An orange countdown display on a kitchen appliance needs a clear cover that keeps wet fingers off it. Datum: middle of the front panel's face, z outward. The panel is 0.6 mm sheet, sunk round the display so that its rear face lies at z −1.85; the opening there is 54.8 × 27.8 mm with 2.2 mm corners. Behind it is a frame with its face at z −4.1, 2 mm thick, with two 3.42 mm holes at x ±33, y 0. The display itself is 58 × 31 mm and starts at z −4.3. Dial flanges on both sides come in to x ±42.4. The cover is fitted to the frame first, and the panel is then pushed over it. It sees about 65 °C and cleaning cloths; 60,000 a year are required.

Polycarbonate is clear, tough and at ease at 65 °C, and moulding gives the pegs and the step in one shot.

The body is 71 × 35.6 mm, larger than the opening, and 2.25 mm thick. That is just the space between frame and panel, so the fitted panel traps it. Two 3.5 mm pegs press into the 3.42 mm holes and hold it until then; their last millimetre is tapered to find the holes.

On the front, a raised field fills the opening with 0.1 mm of play round its foot. It stands 0.85 mm up, which brings it 0.25 mm past the sunk sheet, so no deep ledge collects dirt. Its edges slope at 25° and lead the panel on. The gate is at one end of the body, hidden behind the panel.

The part in OpenSCAD (millimetres):

```openscad
/* Window. */

$fn = 96;

SKIN = 0.6;
EMBOSS_H = 1.25;
DISPLAY = [27.4, 13.9, 2.2];
HOLDER_Z = -4.1;
WINDOW = [35.5, 17.8, 2];
WINDOW_PEG = 3.5;
WINDOW_PEGS = [for (x = [-1, 1]) [x * 33, 0]];
eps = 0.01;

function slope(degrees) = tan(degrees);

function inset(outline, by) = [for (size = outline) size - by];

// The outline at z0, run to z1 and narrowed by the draft.
module slab(outline, z0, z1, draft = 0) {
    a = outline[0];
    b = outline[1];
    r = outline[2];
    h = z1 - z0;
    hull()
        for (x = [-1, 1], y = [-1, 1])
            translate([x * (a - r), y * (b - r), z0])
                cylinder(h = h, r1 = r, r2 = r - h * slope(draft));
}

module peg() {
    rotate_extrude()
        polygon([
            [0, HOLDER_Z + eps],
            [WINDOW_PEG / 2, HOLDER_Z + eps],
            [WINDOW_PEG / 2, HOLDER_Z - 2],
            [WINDOW_PEG / 2 - slope(20), HOLDER_Z - 3],
            [0, HOLDER_Z - 3],
        ]);
}

module window() {
    slab(WINDOW, HOLDER_Z, -EMBOSS_H - SKIN, 2);
    // leads into the panel's opening
    slab(inset(DISPLAY, 0.1 - eps * slope(25)), -EMBOSS_H - SKIN - eps, -1, 25);
    for (p = WINDOW_PEGS)
        translate(p) peg();
}

union() window();
```
